- Upright on a rover's turntable that carries one end of the arm's shoulder hub.
- Datum: shoulder axis, 104 above the turntable's top.
- Bearing 6809, 45 × 58 × 7, fitted from the hub's side, flush with the cheek's face there. Radial load up to 1 kN.
- It must line up with a second bearing 112.5 further along the axis.
- On the other side a running chain begins 11.3 from that flush face.
- The shoulder motor passes in front: a 72 mm round, centred 50.4 ahead of the axis and 67 below it.
- The turntable is 8 thick and can be drilled from below. There is free space to the rear up to 65.
- Outdoor dust. One a year.

Alignment with the far bearing decides this part, so it is milled from 6061 plate, with the bearing seat bored in the set-up that cuts the foot.

The plate is 10 mm thick, which leaves 1.3 mm to the chain. The seat is 7 mm deep, with a 3 mm ledge behind it that stops the outer ring. A 33 mm radius leaves 4 mm of metal round the bearing.

The foot runs from 9 mm ahead of the axis to 62 mm behind it. It is lopsided because the motor fills the front; 5 mm stays free there. At the waist, 43 mm wide, 1 kN × 60 mm gives about 20 MPa.

Three M5 screws hold the foot from below. Two 5 mm dowels fix its place, reamed through the turntable once the cheek is in line. The finish is black anodising, with the fits masked.

The model, in CadQuery:

```python
"""Middle cheek."""

from math import cos, radians, sin
import cadquery as cq

PITCH = 0.8  # ISO 261, M5
BEARING_OUTSIDE, BEARING_WIDTH = 58, 7  # 6809
LARGE_DOWEL = (5, 16)
LEAD = 0.5
PRESS = 0.015
TOP_Z = 424
RING = (35, 95, 15)
RING_Z = TOP_Z - 1
COLLAR_T = 2
TABLE_Z = RING_Z + RING[2] + COLLAR_T
TABLE_T = 8
SHOULDER_Z = 552
CHEEK_T = 10
CHEEK_WAIST = 492
MIDDLE_R, MIDDLE_SCREWS, MIDDLE_DOWELS = 33, (-2, 26, 54), (12, 40)
TABLE_TOP = TABLE_Z + TABLE_T
LEDGE = 2.5

SCREW, SCREW_DRILL = 5, 4.2
THREAD_DEPTH = 13
SCREW_DEPTH = round(THREAD_DEPTH + 1.5 * PITCH + 0.05, 2)
DOWEL_DEPTH = LARGE_DOWEL[1] - TABLE_T + 2


def drill_body(*steps):
    """A turned drill rising from the foot of the cheek, from (diameter, depth)."""
    return (
        cq.Workplane("XY", origin=(0, TABLE_TOP, CHEEK_T / 2))
        .polyline([(0, 0)] + [(d / 2, depth) for d, depth in steps])
        .close()
        .revolve(360, (0, 0), (0, 1))
    )


def crown(radius, angle):
    return (radius * cos(radians(angle)), SHOULDER_Z + radius * sin(radians(angle)))


def make_middle_cheek():
    """Carries the near end of the shoulder hub.

    Drawn flat: x runs to the rear and y is the height above the ground, so the shoulder axis is at (0, 552).
    The chain's side is z = 0, and the hub's side z = 10.
    """
    start, top, end = (crown(MIDDLE_R, a) for a in (205, 90, -40))
    plate = (
        cq.Workplane("XY")
        .moveTo(*start)
        .threePointArc(top, end)
        .lineTo(34, CHEEK_WAIST)
        .lineTo(62, TABLE_TOP + 16)
        .lineTo(62, TABLE_TOP)
        .lineTo(-9, TABLE_TOP)
        .lineTo(-9, CHEEK_WAIST)
        .close()
        .extrude(CHEEK_T)
        .edges("|Z")
        .filter(lambda e: round(e.Center().y) in (CHEEK_WAIST, round(end[1])))
        .fillet(12)
    )

    # A press seat for the bearing, with a ledge behind it
    plate = (
        plate.faces(">Z")
        .workplane(origin=(0, SHOULDER_Z, CHEEK_T))
        .cboreHole(BEARING_OUTSIDE - 2 * LEDGE, BEARING_OUTSIDE - PRESS, BEARING_WIDTH)
        .faces(">Z")
        .edges(cq.selectors.NearestToPointSelector((0, SHOULDER_Z, CHEEK_T)))
        .chamfer(LEAD)
    )

    screw_hole = drill_body(
        (SCREW, 0),
        (SCREW, THREAD_DEPTH),
        (SCREW_DRILL, THREAD_DEPTH),
        (SCREW_DRILL, SCREW_DEPTH),
        (0, SCREW_DEPTH + 0.3 * SCREW_DRILL),
    )
    dowel_hole = drill_body(
        (LARGE_DOWEL[0], 0),
        (LARGE_DOWEL[0], DOWEL_DEPTH),
        (0, DOWEL_DEPTH + 0.3 * LARGE_DOWEL[0]),
    )
    for x in MIDDLE_SCREWS:
        plate = plate.cut(screw_hole.translate((x, 0, 0)))
    for x in MIDDLE_DOWELS:
        plate = plate.cut(dowel_hole.translate((x, 0, 0)))
    return plate


result = make_middle_cheek()
```
